An electrical cabinet is cooled by one 120 mm fan in its end wall. This panel closes the opposite end and lets the air in.

- Opening: 420 mm wide and 450 mm high, framed by 40 mm square steel tubes with 6 mm corner radii. It is closed for good; nobody needs access here.
- The fan's centre is 87 mm above the bottom of the opposite opening. Its free area is 87 cm², and the inlet should not be smaller.
- Air should cross the cabinet from top to bottom on its way to the fan.
- Nothing of 12.5 mm diameter may enter, since mains parts are inside.
- Outer face flush with the frame; up to 40 mm of depth is free behind it.
- Indoors, some dust, knocks from trolleys. 100 needed yearly.

A flat sheet would drum and show weld marks at its edges. I fold a tray from 3 mm DC01, with 22 mm flanges lying along the tubes, where it is stitched in and then powder-coated with the frame. It measures 419 x 449 mm, which leaves 1 mm in each direction for the welded opening's scatter. The corners are relieved so that the flanges fold freely.

The inlet is 18 slots of 95 x 6 mm, cut by the same laser that cuts the outline. Each has 562 mm², together 101 cm² against the fan's 87 cm². At 6 mm wide they keep out a 12.5 mm probe.

The slots sit in two columns in the upper half, from about 260 to 380 mm above the opening's bottom. The fan is low at the other end, so air crosses the cabinet diagonally. Strips of 8 mm between slots and 15 mm between columns keep the sheet stiff.

The model, in CadQuery:

```python
"""Vent panel. The origin is the middle of its outer face, 224.5 mm above its lower edge, and y points up."""

import cadquery as cq

DEPTH = 500
SILL_Z = 310
FRAME_Z = 800
TUBE = 40
CROSS = DEPTH - 2 * TUBE
SKIN = 3
BEND_R, RELIEF, PAN_DEPTH, PANEL_PLAY = 2 * SKIN, 7, 22, 1
BAY = FRAME_Z - TUBE - SILL_Z


def folded(plane, across, depth, length):
    """A sheet with both edges bent down, reaching length to each side of the plane."""
    edge = across / 2
    inner_r = BEND_R - SKIN
    return (
        cq.Workplane(plane)
        .moveTo(edge, -depth)
        .lineTo(edge, -BEND_R)
        .tangentArcPoint((-BEND_R, BEND_R))
        .lineTo(-edge + BEND_R, 0)
        .tangentArcPoint((-BEND_R, -BEND_R))
        .lineTo(-edge, -depth)
        .lineTo(-edge + SKIN, -depth)
        .lineTo(-edge + SKIN, -BEND_R)
        .tangentArcPoint((inner_r, inner_r))
        .lineTo(edge - BEND_R, -SKIN)
        .tangentArcPoint((inner_r, -inner_r))
        .lineTo(edge - SKIN, -depth)
        .close()
        .extrude(length, both=True)
    )


def pan(width, height, depth=PAN_DEPTH):
    """A tray with four flanges and relieved corners; its outer face is z = 0 and the flanges point down."""
    tray = cq.Workplane("XY")
    for plane, across, along in (("XZ", width, height), ("YZ", height, width)):
        edge = across / 2
        ear = along / 2 - SKIN - 0.3
        ears = (
            cq.Workplane(plane)
            .pushPoints([(side * (edge - SKIN / 2), -(depth + RELIEF) / 2) for side in (-1, 1)])
            .rect(SKIN, depth - RELIEF)
            .extrude(ear, both=True)
        )
        tray = tray.union(folded(plane, across, depth, along / 2 - RELIEF)).union(ears)
    return tray


# air inlet
inlet = (
    cq.Workplane("XY")
    .pushPoints([(x, 40 + 14 * k) for x in (-55, 55) for k in range(9)])
    .slot2D(95, 6)
    .extrude(-SKIN)
)

result = pan(CROSS - PANEL_PLAY, BAY - PANEL_PLAY).cut(inlet)
```
